We need the threaded mount of a vacuum cup, 20,000 a year. It screws into a G1/4 port, 10 mm deep with a flat seat 22 mm across, and seals there on a bought 14 × 2 O-ring. Taking the port face as datum, a rubber neck 19.4 mm across stops 6 mm above it. The neck's bore is 13 mm for the first 2.3 mm, then 10.8 mm with a sealing rib, up to an open floor 12 mm above the datum; it must snap on and stay under 26 N of pull. Nothing may rise beyond 16 mm. A domed strainer, 8.59 mm across its 1.8 mm high rim, with a dome 7.4 mm wide rising 2.2 mm, presses in from the port end. Fitters use a spanner, or a 6 mm hexagon key from the cup side, which must not reach the strainer. Air needs the area of a 5 mm bore, 12 N may act sideways 52.5 mm above the datum, and the part may weigh 12 g.

The 12 g limit points to aluminium: the part is about 3.5 cm³, so 9 g, where brass would be 30 g. Turning from 22 mm hexagon bar gives the spanner flats for nothing. Strength isn't critical, as 12 N × 52.5 mm bends the 11.2 mm thread relief at about 5 MPa.

The O-ring's face groove is 1.55 mm deep, which squeezes the ring 22%. Both hexagon faces are bevelled from a 21.8 mm circle, which keeps the lower one on the port's seat.

The spigot follows the neck's bore: 13 mm, then an 11.2 mm shank that stretches it, then a square-backed 12.4 mm barb. The barb sits 0.2 mm beyond the neck's floor, so it snaps home despite moulding tolerance.

The key socket is broached into a 7.3 mm undercut, wider than its corners, so the chips fall free. A ledge stops the key 9 mm down. The 5.5 mm passage beyond has 23.8 mm² against the 19.6 needed, and opens into a 7.5 mm chamber for the strainer's dome.

The model, in OpenSCAD:

```openscad
// Fitting, cup side up; heights from the tip of the thread, so the port face lies at 9 mm.

$fn = 96;
eps = 0.01;

LEAD_IN = 0.3;
CORNER_R = 0.2;
THREAD_D = 13.157;
THREAD_L = 9;
THREAD_CHAMFER = 1;
RELIEF_D = 11.2;
RELIEF_W = 2.1;
HEX_AF = 22;
HEX_H = 6;
HEX_CORNER_R = 0.4;
HEX_FACE_D = 21.8;  // both faces are bevelled from this circle, at so many degrees
HEX_BEVEL = 25;
GLAND_D = 14.3;  // the port's face squeezes the ring 22%, and it fills 78% of this groove
GLAND_W = 2.6;
GLAND_DEPTH = 1.55;
PILOT_D = 13;
PILOT_L = 2.3;
SHANK_D = 11.2;
SPIGOT_L = 8;
SPIGOT_TIP_D = 10.2;
BARB_D = 12.4;
BARB_AT = 6.2;
BARB_LAND = 0.3;
SOCKET_AF = 6.1;  // takes a 6 mm hexagon key (ISO 2936) while the cup's lip is off
SOCKET_L = 8;
SOCKET_SINK_D = 7.5;
SOCKET_DRILL = 6.2;  // ends in a flat ledge that stops the key
SOCKET_DRILL_L = 9;
UNDERCUT_D = 7.3;  // wider than the socket's corners: the broach runs out here, and its chips fall free of the air way
UNDERCUT_W = 1.5;
PASSAGE_D = 5.5;  // narrower than the key, which so cannot reach the filter
CHAMBER_D = 7.5;  // room for the filter's dome
CHAMBER_L = 6;
DRILL_POINT = 140;
MESH_SEAT_D = 8.5;
MESH_SEAT_L = 2.5;
SHOULDER_Z = THREAD_L + HEX_H;
FITTING_H = SHOULDER_Z + SPIGOT_L;

beyond_corners = HEX_AF * 0.6;
bevel = (beyond_corners - HEX_FACE_D / 2) * tan(HEX_BEVEL);
thread_end = THREAD_L - RELIEF_W;
key_stop = FITTING_H - SOCKET_DRILL_L;
step = SHOULDER_Z + PILOT_L;
barb = SHOULDER_Z + BARB_AT;

// Points of an arc about (r, z), from one angle to another
function arc(r, z, radius, from, to, steps = 12) = [
    for (i = [0:steps])
        let (a = from + (to - from) * i / steps)
            [r + radius * cos(a), z + radius * sin(a)]
];

module hexagon(af) {
    circle(d = af / cos(30), $fn = 6);
}

module bar() {
    translate([0, 0, -eps])
        linear_extrude(FITTING_H + 2 * eps)
            offset(r = HEX_CORNER_R)
                offset(delta = -HEX_CORNER_R)
                    hexagon(HEX_AF);
}

// Thread, relief, bevelled hexagon, pilot, shank and barb
module turned_outside() {
    rotate_extrude()
        polygon(concat(
            [
                [0, 0],
                [THREAD_D / 2 - THREAD_CHAMFER, 0],
                [THREAD_D / 2, THREAD_CHAMFER],
                [THREAD_D / 2, thread_end],
                [RELIEF_D / 2, thread_end],
                [RELIEF_D / 2, THREAD_L],
                [HEX_FACE_D / 2, THREAD_L],
                [beyond_corners, THREAD_L + bevel],
                [beyond_corners, SHOULDER_Z - bevel],
                [HEX_FACE_D / 2, SHOULDER_Z]
            ],
            arc(PILOT_D / 2 + CORNER_R, SHOULDER_Z + CORNER_R, CORNER_R, 270, 180),
            [
                [PILOT_D / 2, step - LEAD_IN],
                [PILOT_D / 2 - LEAD_IN, step],
                [SHANK_D / 2, step],
                [SHANK_D / 2, barb],
                [BARB_D / 2, barb],
                [BARB_D / 2, barb + BARB_LAND],
                [SPIGOT_TIP_D / 2, FITTING_H],
                [0, FITTING_H]
            ]
        ));
}

// Face groove of the O-ring
module gland() {
    translate([0, 0, THREAD_L - eps])
        linear_extrude(GLAND_DEPTH + eps)
            difference() {
                circle(GLAND_D / 2 + GLAND_W);
                circle(GLAND_D / 2);
            }
}

// Filter seat and chamber, air passage, the key's ledge, and the socket's pilot hole with its undercut and countersink
module bore() {
    rotate_extrude()
        polygon(concat(
            [
                [0, -eps],
                [MESH_SEAT_D / 2 + LEAD_IN, -eps],
                [MESH_SEAT_D / 2 + LEAD_IN, 0],
                [MESH_SEAT_D / 2, LEAD_IN]
            ],
            arc(MESH_SEAT_D / 2 - CORNER_R, MESH_SEAT_L - CORNER_R, CORNER_R, 0, 90),
            [
                [CHAMBER_D / 2, MESH_SEAT_L],
                [CHAMBER_D / 2, CHAMBER_L],
                [PASSAGE_D / 2, CHAMBER_L + (CHAMBER_D - PASSAGE_D) / 2 / tan(DRILL_POINT / 2)],
                [PASSAGE_D / 2, key_stop],
                [UNDERCUT_D / 2, key_stop],
                [UNDERCUT_D / 2, key_stop + UNDERCUT_W],
                [SOCKET_DRILL / 2, key_stop + UNDERCUT_W],
                [SOCKET_DRILL / 2, FITTING_H - (SOCKET_SINK_D - SOCKET_DRILL) / 2],
                [SOCKET_SINK_D / 2, FITTING_H],
                [SOCKET_SINK_D / 2, FITTING_H + eps],
                [0, FITTING_H + eps]
            ]
        ));
}

// Key socket
module socket() {
    translate([0, 0, FITTING_H - SOCKET_L])
        linear_extrude(SOCKET_L + eps)
            hexagon(SOCKET_AF);
}

difference() {
    intersection() {
        bar();
        turned_outside();
    }
    gland();
    bore();
    socket();
}
```
